In a servo motor this fixed piece holds the tachogenerator's core and the rotor-position board on one axis, and lets both be turned together by 10 degrees each way to trim the timing. Measured backward from its seat on the motor's rear shield, it meets a 60 mm register 2 mm deep and three M3 threads at 36 mm radius, at 30, 150 and 270 degrees; a core 55.96 mm outside from 9 to 19 mm, with a notch at the top for a 2 mm dowel and winding ends 49 mm across; and a 66 mm board at 28 mm, with three screw holes at 28.75 mm radius, at 90, 210 and 330 degrees. Motor leads pass over the top about 40 mm from the axis, loads are slight, and 3000 pieces are needed yearly.

Everything here is round and coaxial, so the carrier is turned from 6061-T6 tube, and only the slots, flat and holes need further cuts.

A 59.94 mm pilot, 1.8 mm long, centres it in the register. The core slides into a 56 mm bore from the front and stops at a shoulder at 19 mm; behind that, a 51 mm bore clears the winding.

The 64 mm barrel leaves 6.5 mm of wall at the rear. The board's M3 threads sit in the middle of it and end at 20.5 mm, short of the core's seat. A pressed dowel at the top fixes the core's angle, so core and board always trim together.

The 80 mm foot has three curved slots, 20 degrees long between end centres. It is cut flat 33 mm above the axis to let the leads by; toward the ends of the trim the outer leads have to give a little.

The part in build123d (millimetres):

```python
"""Tacho carrier."""

from math import cos, radians, sin, tan
from build123d import *

REAR_AT = 201
CHAMFER = 0.5
PILOT_PLAY = 0.06
PIN_PRESS = 0.02  # holes for dowels are reamed so much under size
CLEAR = {2.5: 2.9, 3: 3.4, 4: 4.5, 5: 5.5}
SHEET = 0.5
CARRIER_PAD_Z = 7
TACHO_AT = 217
TACHO_D = 56
TACHO_SHEETS = 20
TACHO_STACK = SHEET * TACHO_SHEETS
TACHO_PIN = (2, 6)
CARRIER_AT = REAR_AT + CARRIER_PAD_Z
CARRIER_D, CARRIER_L, CARRIER_BORE = 64, 28, 51
CARRIER_PILOT_D, CARRIER_PILOT_L = 60, 1.8
CARRIER_FOOT_D, CARRIER_FOOT_T, CARRIER_FLAT = 80, 3, 33
CARRIER_SCREW_R, CARRIER_ANGLES, TIMING_ARC, BOARD_THREAD_END = 36, (30, 150, 270), 20, 20.5
BOARD_SCREW_R = 28.75


def polar(r, angle):
    return r * cos(radians(angle)), r * sin(radians(angle))


def ring_of(r, count, start=0, centre=(0, 0)):
    return [(centre[0] + x, centre[1] + y) for x, y in (polar(r, start + k * 360 / count) for k in range(count))]


def lean(depth, angle):
    return depth * tan(radians(angle))


BOARD_SCREWS = ring_of(BOARD_SCREW_R, 3, 90)


def top_plane(y, z, x=0):
    """A level face on top of the motor; its y points toward the shaft end."""
    return Plane((x, y, z), x_dir=(1, 0, 0), z_dir=(0, 1, 0))


def turned(profile, mode=Mode.ADD):
    with BuildSketch(Plane.XZ) as section:
        Polygon(*[(d / 2, z) for d, z in profile], align=None)
    revolve(section.sketch, Axis.Z, mode=mode)


def posts(points, d, z0, z1, draft=0, mode=Mode.ADD, plane=Plane.XY):
    """Round bosses from z0 to z1, d across at z1."""
    with BuildSketch(plane.offset(z0) if z1 > z0 else plane.offset(z0).reverse()) as feet:
        with Locations(*[(x, y if z1 > z0 else -y) for x, y in points]):
            Circle(d / 2 + lean(abs(z1 - z0), draft))
    extrude(feet.sketch, abs(z1 - z0), taper=draft, mode=mode)


def holes(points, d, z0, z1, plane=Plane.XY):
    posts(points, d, z0, z1, mode=Mode.SUBTRACT, plane=plane)


TACHO_STOP, TACHO_PIN_AT = TACHO_AT + TACHO_STACK - CARRIER_AT, TACHO_AT + 2
CARRIER_PILOT = [(CARRIER_PILOT_D - PILOT_PLAY - 0.6, -CARRIER_PILOT_L), (CARRIER_PILOT_D - PILOT_PLAY, 0.3 - CARRIER_PILOT_L),
                 (CARRIER_PILOT_D - PILOT_PLAY, 0), (CARRIER_FOOT_D, 0), (CARRIER_FOOT_D, CARRIER_FOOT_T)]
CARRIER_BARREL = [(CARRIER_D - 1, CARRIER_L), (CARRIER_D, CARRIER_L - CHAMFER), (CARRIER_D, CARRIER_FOOT_T)]
CARRIER_INSIDE = [(TACHO_D + 1, -CARRIER_PILOT_L), (TACHO_D, CHAMFER - CARRIER_PILOT_L), (TACHO_D, TACHO_STOP), (CARRIER_BORE, TACHO_STOP), (CARRIER_BORE, CARRIER_L)]

with BuildPart() as carrier:
    turned([*CARRIER_PILOT, *reversed(CARRIER_BARREL), *reversed(CARRIER_INSIDE)])
    with BuildSketch():
        with PolarLocations(0, len(CARRIER_ANGLES), CARRIER_ANGLES[0]):
            SlotArc(Edge.make_circle(CARRIER_SCREW_R, start_angle=-TIMING_ARC / 2, end_angle=TIMING_ARC / 2), CLEAR[3])
        with Locations((0, CARRIER_FLAT)):
            Rectangle(CARRIER_FOOT_D, CARRIER_FOOT_D, align=(Align.CENTER, Align.MIN))
    extrude(amount=CARRIER_FOOT_T, dir=(0, 0, 1), mode=Mode.SUBTRACT)
    holes(BOARD_SCREWS, 3, CARRIER_L, BOARD_THREAD_END)
    holes([(0, 0)], TACHO_PIN[0] - PIN_PRESS, 0, CARRIER_D, top_plane(0, TACHO_PIN_AT - CARRIER_AT))

result = carrier.part
```
